This part catches a robot's link at both ends of the shoulder's swing, through two bought buffers. The datum is its pad on the column, with the origin 225 mm from the shoulder axis; x points outward, y along the swing.

- Pad: M16 threads at y = ±49; two 16 mm pins at x = 12, y = ±22, standing 20 mm proud.
- Buffers: 63 mm across, 75 long, M8 studs 10 long. Their free faces must lie in planes through the shoulder axis, at +26° and −27° from the pad's middle.
- Buffer centres: 71 mm above the pad, at radii of 204 mm (+26° side) and 186 mm.
- Load: up to 110 kN along either buffer.
- Beside the pad, the reducer's flange reaches radius 188 mm and is 24 mm high. Screw heads on it reach 36 mm.
- Indoor use. 1,000 a year.

The two buffer faces aren't parallel, so the block is a wedge whose flanks stand square to the link's path at each end. I mill it from C45 and paint it. It is compact, takes shock, and needs accurate flanks and pin holes.

The wedge is 104 mm high, because a buffer reaches 71 + 31.5 = 102.5 mm and should be backed all over. Its inner end overhangs the reducer, and there I cut it away up to 40 mm, which clears the screw heads by 4.

The foot is 60 x 140 x 23 mm. A hit tips it with 110 x 0.071 = 7.8 kN m. The slanted flanks turn part of that outward, so the block tips over an outer corner of its foot. The harder loaded screw then sees about 73 kN, within what an M16 of class 12.9 holds.

One pin stands in a round hole and takes the thrust that friction leaves. The other stands in a short slot, so their spacing can't jam the fit.

The model, in build123d:

```python
"""Shoulder stop."""

import math
from collections import namedtuple
from build123d import *

FIT = 0.04
LEAD_IN = 0.6
PITCH = {3: 0.5, 4: 0.7, 5: 0.8, 6: 1, 8: 1.25, 10: 1, 12: 1.75, 14: 1, 16: 2, 20: 1.5}  # M10, M14 and M20 are the fine threads of plugs, gauges and sockets
TAP_DRILL = {3: 2.5, 4: 3.3, 5: 4.2, 6: 5, 8: 6.8, 10: 9, 12: 10.2, 16: 14, 20: 18.5}
CLEARANCE = {3: 3.4, 4: 4.5, 5: 5.5, 6: 6.6, 8: 9, 10: 11, 12: 13.5, 16: 17.5, 20: 22}
DRILL_POINT = 140


def rows_of(names, *rows):
    kind = namedtuple("Sizes", names)
    return [kind(*row) for row in rows]


SHEAR_PIN = (16, 40)
PIN_SLOT = 2
NOTCH_PILOT = 2
SMALL_BUFFER, ARM_BUFFER, SHOULDER_BUFFER, COLUMN_BUFFER = rows_of("d h m stud", (50, 20, 8, 10), (50, 50, 8, 10), (63, 75, 8, 10), (70, 90, 12, 16))
SHOULDER_STOP_R = 225
SHOULDER_STOP_PITCH = 98
SHEAR_PINS = [(12, -22), (12, 22)]
SHOULDER_BUFFER_R, SHOULDER_SPREAD, SHOULDER_BUFFER_Z = (204, 186), (26, -27), 71  # lower and upper buffer; the second in degrees, from the stop's middle to their faces
STOP_FOOT = (60, 140, 23)
STOP_HEIGHT = 104
STOP_CHIN = 40


def top(x=0, y=0, z=0):
    return Plane((x, y, z), (1, 0, 0), (0, 0, 1))


def under(x=0, y=0, z=0):
    return Plane((x, y, z), (1, 0, 0), (0, 0, -1))


def left(x=0, y=0, z=0):
    return Plane((x, y, z), (1, 0, 0), (0, 1, 0))


def right(x=0, y=0, z=0):
    return Plane((x, y, z), (1, 0, 0), (0, -1, 0))


def polar(r, angle):
    return r * math.cos(math.radians(angle)), r * math.sin(math.radians(angle))


def circle_of(pcd, count, start=0):
    return [polar(pcd / 2, start + 360 * k / count) for k in range(count)]


def pair(pitch, angle=0):
    return circle_of(pitch, 2, angle)


def turned(profile, plane=Plane.XY):
    """A solid of revolution about the plane's normal, from (diameter, height) corners."""
    return Solid.revolve(plane * Face(Wire.make_polygon([(d / 2, 0, z) for d, z in profile])), 360, Axis(plane.origin, plane.z_dir))


def ring(bore, outside, low, high, plane=Plane.XY):
    return turned([(bore, low), (outside, low), (outside, high), (bore, high)], plane)


def egg(first, second, inset=0):
    """Two circles (x, radius) on the x axis and their tangents."""
    (x0, r0), (x1, r1) = sorted((x, r - inset) for x, r in (first, second))
    sin = (r0 - r1) / (x1 - x0)
    cos = math.sqrt(1 - sin * sin)
    a, b, c, d = (x0 + r0 * sin, -r0 * cos), (x1 + r1 * sin, -r1 * cos), (x1 + r1 * sin, r1 * cos), (x0 + r0 * sin, r0 * cos)
    return Face(Wire([Edge.make_line(a, b), Edge.make_three_point_arc(b, (x1 + r1, 0), c), Edge.make_line(c, d), Edge.make_three_point_arc(d, (x0 - r0, 0), a)]))


Cut = namedtuple("Cut", "kind face d depth spots rough thru", defaults=(((0, 0),), 0, False))


def pilot_depth(cut):
    return cut.depth + (3 * PITCH[cut.d] if cut.kind == "tap" else 1)


def pilot_d(cut):
    return TAP_DRILL[cut.d] if cut.kind == "tap" else cut.d - (0.2 if cut.d < 13 else 0.5)


def cutter(cut):
    d, depth = cut.d, cut.depth
    if cut.kind == "window":
        outline = Face(Wire.make_rect(*d))
        return Solid.extrude(outline.fillet_2d(cut.rough, outline.vertices()), (0, 0, -depth))
    if isinstance(d, tuple):
        return Solid.make_box(*d, depth, Plane((-d[0] / 2, -d[1] / 2, 0)))
    if cut.kind in ("face", "spot"):
        return ring(0, d, 0, depth)
    if cut.kind == "seat":
        return turned([(0, 0), (d + 2 * LEAD_IN, 0), (d, -LEAD_IN), (d, -depth), (0, -depth)])
    if cut.kind == "spigot":
        return turned([(d - 2 * LEAD_IN, 0), (cut.rough, 0), (cut.rough, -depth), (d, -depth), (d, -LEAD_IN)])
    if cut.kind == "groove":
        return ring(d - cut.rough, d + cut.rough, -depth, 0)
    if cut.kind == "slot":
        return Solid.extrude(egg((-cut.rough / 2, d / 2), (cut.rough / 2, d / 2)), (0, 0, -depth))
    if cut.kind == "notch":
        return turned([(0, 0), (d, 0), (NOTCH_PILOT, (NOTCH_PILOT - d) / 2), (NOTCH_PILOT, -depth), (0, -depth - 0.6)])
    if cut.kind == "dowel":
        return turned([(0, 0), (d, 0), (d, -depth), (pilot_d(cut), -depth), (0, -depth - 0.3 * pilot_d(cut))])
    if cut.kind in ("drill", "recess") or cut.thru:
        return ring(0, d, -depth, 0)
    core, deep = pilot_d(cut), pilot_depth(cut)
    return turned([(0, 0), (d, 0), (d, -depth), (core, -depth), (core, -deep), (0, -deep - core / 2 / math.tan(math.radians(DRILL_POINT / 2)))])


def places(cut, lift=0, frame=Location()):
    return [frame * cut.face.location * Pos(x, y, lift) for x, y in cut.spots]


def machine(cuts):
    """Takes the listed features off the part that is being built."""
    for cut in cuts.values():
        add([place * cutter(cut) for place in places(cut)], mode=Mode.SUBTRACT)


def pin_slot(face, d, depth, spot, toward=(0, 0), thru=False):
    return Cut("slot", Plane(face.location * Plane(spot, Vector(spot) - toward, (0, 0, 1)).location), d + FIT, depth, rough=PIN_SLOT, thru=thru)


def hole_and_slot(face, d, depth, spots, thru=False):
    """For a pair of dowels: the first centres the piece, the second clocks it."""
    return dict(pin_hole=Cut("ream", face, d, depth, spots[:1], thru=thru), pin_slot=pin_slot(face, d, depth, spots[1], spots[0], thru))


STOP_FLANKS = [Plane(Pos(-SHOULDER_STOP_R, 0) * Rot(0, 0, spread) * side(r, -math.copysign(SHOULDER_BUFFER.h, spread), SHOULDER_BUFFER_Z).location)
               for r, spread, side in zip(SHOULDER_BUFFER_R, SHOULDER_SPREAD, (left, right))]
SHOULDER_STOP_CUTS = dict(
    screws=Cut("drill", top(z=STOP_FOOT[2]), CLEARANCE[16], STOP_FOOT[2], pair(SHOULDER_STOP_PITCH, 90)),
    **hole_and_slot(under(), SHEAR_PIN[0], SHEAR_PIN[1] / 2 + 1, SHEAR_PINS),
    lower=Cut("tap", STOP_FLANKS[0], SHOULDER_BUFFER.m, 12),
    upper=Cut("tap", STOP_FLANKS[1], SHOULDER_BUFFER.m, 12))


def stop_wedge():
    """Its flanks stand square to the way of the link's lugs."""
    heel = STOP_FOOT[0] / 2
    toes = [tuple(flank.from_local_coords((-SHOULDER_BUFFER.d / 2, 0)))[:2] for flank in STOP_FLANKS]
    heels = [(heel, y + (heel - x) * math.tan(math.radians(spread))) for (x, y), spread in zip(toes, SHOULDER_SPREAD)]
    return [toes[1], heels[1], heels[0], toes[0]]


with BuildPart() as stop:
    with BuildSketch():
        Polygon(*stop_wedge(), align=None)
    extrude(amount=STOP_HEIGHT)
    with Locations((-STOP_FOOT[0] / 2, 0)):
        Box(*STOP_FOOT[:2], STOP_CHIN, align=(Align.MAX, Align.CENTER, Align.MIN), mode=Mode.SUBTRACT)
    Box(*STOP_FOOT, align=(Align.CENTER, Align.CENTER, Align.MIN))
    machine(SHOULDER_STOP_CUTS)

result = stop.part
```
